- Lower plate of a robot's box-shaped forearm, 150 mm deep, which hangs from the elbow by its top and carries 160 kg at the wrist.
- Datum: the elbow's axis; x runs to the wrist.
- A tube of 273 mm outside diameter stands on it round the elbow. Side walls with outer faces at y = ±110 run on to an end wall at x = 1,200.
- Twelve M12 screws on a 128 mm circle hold the elbow joint, deep inside; they are tightened from below.
- At x = 1,100 a round housing, 200 mm outside and 164 inside, hangs under the plate. A 42 mm pulley comes up through it.
- Four standoffs with M6 studs, 7 mm long, stand at x = 832 and 928, y = ±47.
- Feed dust must stay out.
- 120 a year.

The outline follows the walls above: a 273 mm disc running into a strip 220 mm wide that ends at 1,200 mm. It is one laser-cut plate, so the bending load crosses no joint.

Under load this plate is pressed lengthwise. The moment near the elbow is about 2 kN·m; over a box 150 mm deep that makes 14 kN. The elbow needs an opening for the wrench, and I make it 180 mm, well outside the 128 mm screw circle. The 93 mm of plate left beside it, 8 mm thick, then sees 19 MPa. Six M5 threads on a 200 mm circle take a dust cover.

The wrist opening is 120 mm. The pulley passes easily, and 22 mm of plate still reaches in past the housing's wall to stiffen the joint.

At 8 mm the plate also gives the standoffs' 7 mm studs their full thread. Threads are tapped after welding, and the lower outer edge is broken 0.4 mm. A hand passes the 180 mm opening to set the elbow's screws, and the laser leaves its edges sharp. Both are broken 0.4 mm as well, before the plate is welded in.

The model, in CadQuery:

```python
"""Forearm bottom."""

import math
import cadquery as cq


def sin(angle):
    return math.sin(math.radians(angle))


def cos(angle):
    return math.cos(math.radians(angle))


def polar(radius, angle, centre=(0, 0)):
    return centre[0] + radius * cos(angle), centre[1] + radius * sin(angle)


def bolt_circle(count, d, start=0, centre=(0, 0)):
    return [polar(d / 2, start + k * 360 / count, centre) for k in range(count)]


def grid(xs, ys, centre=(0, 0)):
    return [(centre[0] + x, centre[1] + y) for x in xs for y in ys]


def both(size):
    return -size, size


RIM_BREAK = 0.4  # chamfer on the lower outer edge and on both edges of the elbow's opening
WALL_T = 8
WRIST_PULLEY = dict(pitch=5, teeth=24, belt=15, bore=19, hub=32, hub_l=8)  # HTD 5M


def pitch_radius(pulley):
    return pulley["teeth"] * pulley["pitch"] / (2 * math.pi)


def belt_centres(length, large, small):
    r1, r2, centres = pitch_radius(large), pitch_radius(small), length / 3
    for _ in range(20):
        lean = math.asin((r1 - r2) / centres)
        centres = (length - r1 * (math.pi + 2 * lean) - r2 * (math.pi - 2 * lean)) / (2 * math.cos(lean))
    return centres


FORE_L = 1100
NOSE_D = 273
FORE_W = 220
FORE_END = 1200
BELLY_WAY = 180
BELLY_HOLES = bolt_circle(6, 200)
WRIST_WAY = 120
WRIST_BELT = 560
WRIST_MOTOR_X = FORE_L - belt_centres(WRIST_BELT, WRIST_PULLEY, WRIST_PULLEY)
WRIST_PLATE_HOLES = grid(both(48), both(47))


def forearm_outline():
    """The forearm's plate, without its holes."""
    nose = cq.Workplane("XY").circle(NOSE_D / 2).extrude(WALL_T)
    arm = cq.Workplane("XY").box(FORE_END, FORE_W, WALL_T, centered=(False, True, False))
    return nose.union(arm)


bottom = (
    forearm_outline()
    .faces("<Z").edges().chamfer(RIM_BREAK)
    .pushPoints([(0, 0)]).circle(BELLY_WAY / 2).cutBlind(WALL_T)
    .pushPoints(BELLY_HOLES).circle(5 / 2).cutBlind(WALL_T)
    .pushPoints([(WRIST_MOTOR_X + x, y) for x, y in WRIST_PLATE_HOLES]).circle(6 / 2).cutBlind(WALL_T)
    .pushPoints([(FORE_L, 0)]).circle(WRIST_WAY / 2).cutBlind(WALL_T)
)
way_edges = bottom.edges("%CIRCLE").filter(lambda edge: abs(edge.radius() - BELLY_WAY / 2) < 0.01)
bottom = way_edges.chamfer(RIM_BREAK)  # a hand passes here to set the elbow's screws

result = bottom
```
